- Joins a rotor boom to the end of a drone's main wing spar, inside the wing.
- Datum: the boom's axis; y is outward, z up.
- Boom: carbon tube 16 mm across, running fore and aft. A separate lower clamp half, with a 1 mm gap at the split, is pulled up by two M2.5 screws 22.5 mm apart across the boom.
- Spar: carbon tube ground to 15.9 mm, at right angles to the boom, axis at z 33. It slides in from inboard and ends at y 4; it must not creep outward.
- The detachable outer wing begins at y 6: nothing may stand beyond that above z 16. Its own spar, a carbon tube of 13.9 mm, plugs in from outboard, through this joint and into the main spar's 14 mm bore; its way must stay open.
- Loads from the boom: 105 N up, 60 N down, 26 N along it and 0.55 N m of twist about it.
- The wing shell round it is thin plastic and carries none of this.
- 80 a year, outdoors.

Rotor thrust has to pass from one carbon tube to another that crosses it 33 mm higher, in a space 10 mm thick. Aluminium 6061-T6, milled from flat bar and anodised, does this in one piece: a ring for the spar, a tapered stem, and the upper half of the boom's clamp.

The ring has 2.5 mm of wall round a 16 mm bore. A lip 1.5 mm thick at the outer end stops the spar, and a chamfer leads it in. The lip's 14.5 mm hole lets the outer wing's spar pass. The foot is 29 mm wide, to take the two tapped M2.5 holes.

The stem is narrowest at the foot, 8 x 10 mm. If it took the whole 26 N along the boom, it would see 26 x 21 / 106 mm³ = 5 MPa, so its size follows from the bores and not from strength.

Clamping alone might let the boom turn. A reamed 3 mm hole takes a dowel through the boom's upper wall, which sees 0.55 / 0.0075 = 73 N.

CAD program (OpenSCAD, mm):

```openscad
// Main joiner.

$fn = 96;
eps = 0.01;

LEAD_IN = 0.3;
CRANK_Y = 280;
MAIN_SPAR = [-80, 89, 16];
BOOM_Y = 274;
BOOM_Z = 56;
BOOM_D = 16;
CLAMP_SPLIT = 1;
CLAMP_SCREWS = 22.5;
BOOM_PIN = [3, 10, 6];  // against twist: diameter, length, tip above the boom's axis
JOINER_T = 10;  // thickness
JOINER_RINGS = [2.5, 2];  // ring walls, of which this part has the first
JOINER_LIP = 1.5;  // lip that stops the spar from creeping outward
JOINER_FOOT = [8, 29, 12];  // along the boom, across it, and top above its axis


module post(d, z0, z1, y = 0) {
    translate([0, y, z0])
        cylinder(d = d, h = z1 - z0);
}

module spanwise(d, z, y0, y1) {
    translate([0, y0, z])
        rotate([-90, 0, 0])
            cylinder(d = d, h = y1 - y0);
}

// A ring round the spar on a tapered stem, about the boom's axis: x along the boom, y up.
module joiner_outline(spar, ring) {
    width = JOINER_FOOT[0];
    neck = JOINER_FOOT[2];

    translate([-width / 2, CLAMP_SPLIT / 2])
        square([width, neck - CLAMP_SPLIT / 2]);
    hull() {
        translate([0, spar[1] - BOOM_Z])
            circle(r = spar[2] / 2 + ring);
        translate([-width / 2, neck - eps])
            square([width, eps]);
    }
}

// The upper half of a boom clamp, hung on the end of a spar inside the wing; about the boom's axis, y outward
module joiner(spar, ring, pin = 0) {
    d = spar[2];
    length = JOINER_FOOT[0];
    width = JOINER_FOOT[1];
    top = JOINER_FOOT[2];
    face = CRANK_Y - BOOM_Y;
    inner = face - JOINER_T;
    centre = spar[1] - BOOM_Z;

    difference() {
        union() {
            translate([0, face, 0])
                rotate([90, 0, 0])
                    linear_extrude(JOINER_T)
                        joiner_outline(spar, ring);
            translate([-length / 2, -width / 2, CLAMP_SPLIT / 2])
                cube([length, width, top - CLAMP_SPLIT / 2]);
        }

        spanwise(d, centre, inner - eps, face - JOINER_LIP);
        spanwise(d - 1.5, centre, inner - eps, face + eps);
        translate([0, inner - eps, centre])
            rotate([-90, 0, 0])
                cylinder(r1 = d / 2 + 2 * LEAD_IN + eps, r2 = d / 2, h = 2 * LEAD_IN + eps);

        translate([-20, 0, 0])
            rotate([0, 90, 0])
                cylinder(d = BOOM_D, h = 40);

        for (y = [-CLAMP_SCREWS / 2, CLAMP_SCREWS / 2])
            post(2.5, 0, top + eps, y);  // tapped M2.5
        if (pin > 0)
            post(pin, 0, BOOM_PIN[2] + BOOM_PIN[1] + 1);  // reamed
    }
}

joiner(MAIN_SPAR, JOINER_RINGS[0], BOOM_PIN[0]);
```
